In a needle scaler, 19 loose needles must be carried together, yet each must be free to fly on by itself when struck. Design their carrier.

Datum: the seat for the return spring, on the carrier's front side. The spring is 31 mm outside, of 2.8 mm wire, and presses with 79 N at rest and 165 N at full throw. At rest a hardened driver lies 13 mm behind the datum. Its flat face is 30.4 mm across; it throws the carrier forward about 65 times a second and strikes the needle heads.

The needles are 3 mm thick. Their heads are 4.5 mm across and 3 mm long, with a 60° cone underneath (30° to the axis), and each needs about 5 mm of free flight. The bundle leaves through a 26 mm nose. The carrier slides in a 36 mm steel tube with a step 33 mm in front of the datum, and must move at least 25 mm. Grit gets in. 10,000 a year.

The driver should push the carrier by its rim and leave the heads free, so this is a cup. The 13 mm between spring and driver splits into a 6 mm floor and 7 mm of head room, which gives each needle 5.0 mm of flight. The cup's 27 mm bore clears the heads and leaves a rim for the driver's face.

The holes are 3.2 mm, in rings of 1, 6 and 12 at radii of 5 and 9.7 mm. That keeps them about 5 mm apart, so the heads clear each other by 0.5 mm. The bundle is 22.4 mm across and passes the nose. Countersinks match the heads' cones.

A skirt, 7 mm long and 32 mm inside, centres the spring, lengthens the guide to 20 mm and leaves 26 mm of travel. The outside is 35.75 mm, loose enough for some grit. Rim and countersinks are hammered, so it is turned from 16MnCr5, case-hardened and ground.

CAD program (FreeCAD, mm):

```python
"""Needle holder. A cup; X = 0 is the spring's seat, in front of its floor."""

from math import cos, radians, sin, tan

import FreeCAD as App
import Part
from FreeCAD import Vector

BREAK, EDGE, LEAD = 0.3, 0.5, 0.8
TUBE_BORE = 36
CUP_D, HEAD_ROOM, SKIRT_D, SKIRT_L = 27, 7, 32, 7  # the holder's rim meets the driver, and its skirt takes the spring
HOLDER_T, HOLDER_HOLE, HOLDER_SINK = 6, 3.2, 4.2
NEEDLE_RINGS = ((0, 1, 0), (5, 6, 0), (9.7, 12, 15))
NEEDLE_CONE = 30
HOLDER_D = TUBE_BORE - 0.25
X_AXIS = Vector(1, 0, 0)


def polar(r, angle):
    return r * cos(radians(angle)), r * sin(radians(angle))


NEEDLES = [polar(r, first + 360 * k / count) for r, count, first in NEEDLE_RINGS for k in range(count)]


def solid(outline):
    """Closes an outline of (x, diameter) along the axis."""
    return [(outline[0][0], 0), *outline, (outline[-1][0], 0)]


def turn(*outline):
    """Revolves a closed outline of (x, diameter) about X."""
    points = [Vector(x, d / 2, 0) for x, d in outline]
    face = Part.Face(Part.makePolygon(points + points[:1]))
    return face.revolve(Vector(0, 0, 0), X_AXIS, 360)


RIM_X = HOLDER_T + HEAD_ROOM
HOLDER_OUTLINE = [(-SKIRT_L, HOLDER_D - 2 * BREAK), (BREAK - SKIRT_L, HOLDER_D), (RIM_X - LEAD, HOLDER_D), (RIM_X, HOLDER_D - 2 * LEAD)]

cup = Part.makeCylinder(CUP_D / 2, HEAD_ROOM, Vector(HOLDER_T, 0, 0), X_AXIS)
skirt = Part.makeCylinder(SKIRT_D / 2, SKIRT_L, Vector(-SKIRT_L, 0, 0), X_AXIS)

holder = turn(*solid(HOLDER_OUTLINE)).cut(cup).cut(skirt)
corners = [
    edge
    for edge in holder.Edges
    if isinstance(edge.Curve, Part.Circle) and -EDGE < edge.Curve.Center.x < HOLDER_T + EDGE
]
holder = holder.makeFillet(EDGE, corners)

sink_depth = HOLDER_SINK / 2 / tan(radians(NEEDLE_CONE))
holes = []
for y, z in NEEDLES:
    holes.append(Part.makeCylinder(HOLDER_HOLE / 2, SKIRT_L + RIM_X, Vector(-SKIRT_L, y, z), X_AXIS))
    holes.append(Part.makeCone(HOLDER_SINK / 2, 0, sink_depth, Vector(HOLDER_T, y, z), -X_AXIS))
holder = holder.cut(holes)

result = holder
Part.show(result)
```
